A rover's arm has its shoulder and elbow 595 mm apart. This part is the link between the two machined end fittings. Distances are from the shoulder axis.

- Sockets: 25.3 mm bore. The shoulder's runs from its floor at 82 mm to its mouth at 132; the elbow's from its mouth at 463 to its floor at 503.
- Each socket has a cross hole for a 4 mm hardened pin, at 112 and 483 mm, parallel to the shoulder axis. The pins set the two ends parallel to each other; epoxy fills the play.
- Worst load: 50 N·m of bending in the vertical plane at the shoulder end, and about 3 N·m of twist.
- Every gram here loads the shoulder drive.
- Dry sand. One is needed.

The sockets call for a 25 mm tube with 0.3 mm of play for the epoxy, so I take stock 6061 tube with a 2 mm wall and saw it to 420 mm, which leaves 0.5 mm before each socket's floor. It weighs about 0.16 kg.

With 50 N·m on a section modulus of 770 mm³ the stress is 65 MPa, against about 240 MPa proof. The rest of the margin goes into stiffness, since the hand's sag depends on it.

Two 4.03 mm holes go through both walls, 29.5 mm from the shoulder end and 19.5 mm from the elbow end. They lie on the sides of the tube, near the neutral axis of the vertical bending, so they cost little strength. Both are reamed in one jig so that they are parallel; otherwise the elbow would sit twisted against the shoulder. The ends are abraded for the epoxy and left bare.

The room at the ends is there for the pins. The floors are 421 mm apart, and a tube of that full length, sawn a few tenths long or with a hole drilled slightly too far from its end, would bottom before the pin can go in. With 0.5 mm at each end the pins set the tube's place, and the holes are 371 mm apart, as the sockets' are.

The part in FreeCAD (millimetres):

```python
"""Upper tube. z runs along it from its shoulder end, which lies 82.5 mm from the shoulder axis; x is parallel to that axis."""

import FreeCAD as App
import Part
from FreeCAD import Vector

SLIP = 0.03

UPPER_L = 595
ARM_TUBE_D = 25
ARM_TUBE_WALL = 2
ARM_PIN = (4, 32)
SHOULDER_END = dict(length=90, mouth=132)
ELBOW_END = dict(length=100, mouth=132)
END_WALL = 10
SOCKET_FLOOR = 2
END_ROOM = 0.5  # between the tube's end and the socket's floor, so that the holes can meet the pins


def tube(d, wall, length):
    outer = Part.makeCylinder(d / 2, length)
    bore = Part.makeCylinder(d / 2 - wall, length + 2, Vector(0, 0, -1))
    return outer.cut(bore)


def socket_floor(end):
    return end["length"] - END_WALL + SOCKET_FLOOR


def pin_at(end):
    return end["mouth"] - 20


UPPER_TUBE = (socket_floor(SHOULDER_END) + END_ROOM, UPPER_L - socket_floor(SHOULDER_END) - socket_floor(ELBOW_END) - 2 * END_ROOM, (pin_at(SHOULDER_END), UPPER_L - pin_at(ELBOW_END)))


def arm_tube(start, length, pins):
    link = tube(ARM_TUBE_D, ARM_TUBE_WALL, length)
    holes = [
        Part.makeCylinder((ARM_PIN[0] + SLIP) / 2, ARM_TUBE_D + 2, Vector(-ARM_TUBE_D / 2 - 1, 0, at - start), Vector(1, 0, 0))
        for at in pins
    ]
    return link.cut(holes)


result = arm_tube(*UPPER_TUBE)
Part.show(result)
```
